Close the underside of a rack instrument case. The frame leaves a rectangular recess, 431.4 mm across and 325 mm front to back, with a seat 2 mm up from the base plane along the front and rear edges. Four M2.5 threads are in that seat, at ±128 mm across and ±154 mm front to back from the recess centre.

The case slides in and out on runners, so nothing may hang below the base plane. Inside, two steel ribs come down to 2.5 mm above that plane. Cooling air enters at the back and leaves through the top, and none is wanted here. No finger may get in, and the piece has to be earthed through its seat. We build 400 cases a year.

The seat depth and the ribs above it leave room for a flat sheet and nothing else. I use 2 mm aluminium 5052, laser cut, which comes flush with the base plane and stays 0.5 mm below the ribs. It weighs about 0.75 kg.

The blank is 430 x 324.2 mm with 1 mm corner radii. That leaves 0.7 mm at each side and 0.4 mm at front and rear, enough to drop in without filing and far too little for a finger. It has no vents, so the fan's air isn't lost downwards.

The four holes are 2.9 mm, countersunk to 5.5 mm. The cone goes 1.3 mm deep and leaves 0.7 mm of sheet under it, and the screw heads don't stand below the base plane. The sheet is left unpainted, so it makes contact with the seat.

The part in OpenSCAD (millimetres):

```openscad
// Bottom cover, drawn upside down: z = 0 is the outer face, in the case's base plane,
// and the face at z = -COVER_T lies on the seat. x runs across, y front to back, from the recess centre.

$fn = 96;
eps = 0.01;

DEPTH = 360;
PANEL_T = 2.5;
RAIL_TOP = 15;
LEDGE = 2;
COVER_W = 430;
COVER_D = DEPTH - 2 * (PANEL_T + RAIL_TOP) - 0.8;
COVER_T = LEDGE;
COVER_R = 1;
COVER_SCREW_X = 128;
COVER_SCREW_Y = 26;
COVER_SCREWS = [for (s = [-1, 1], t = [-1, 1]) [s * COVER_SCREW_X, t * (DEPTH / 2 - COVER_SCREW_Y)]];
CLEAR = 2.9;  // M2.5 clearance diameter
SUNK = 5.5;   // M2.5 countersink diameter


module bottom_blank() {
    offset(r = COVER_R)
        square([COVER_W - 2 * COVER_R, COVER_D - 2 * COVER_R], center = true);
}

// 90 degree countersink, its rim at z = 0
module countersunk_hole() {
    rotate_extrude()
        polygon([
            [0, -COVER_T - eps],
            [CLEAR / 2, -COVER_T - eps],
            [CLEAR / 2, -(SUNK - CLEAR) / 2],
            [SUNK / 2 + eps, eps],
            [0, eps]
        ]);
}

difference() {
    translate([0, 0, -COVER_T])
        linear_extrude(COVER_T)
            bottom_blank();
    for (p = COVER_SCREWS)
        translate(p)
            countersunk_hole();
}
```
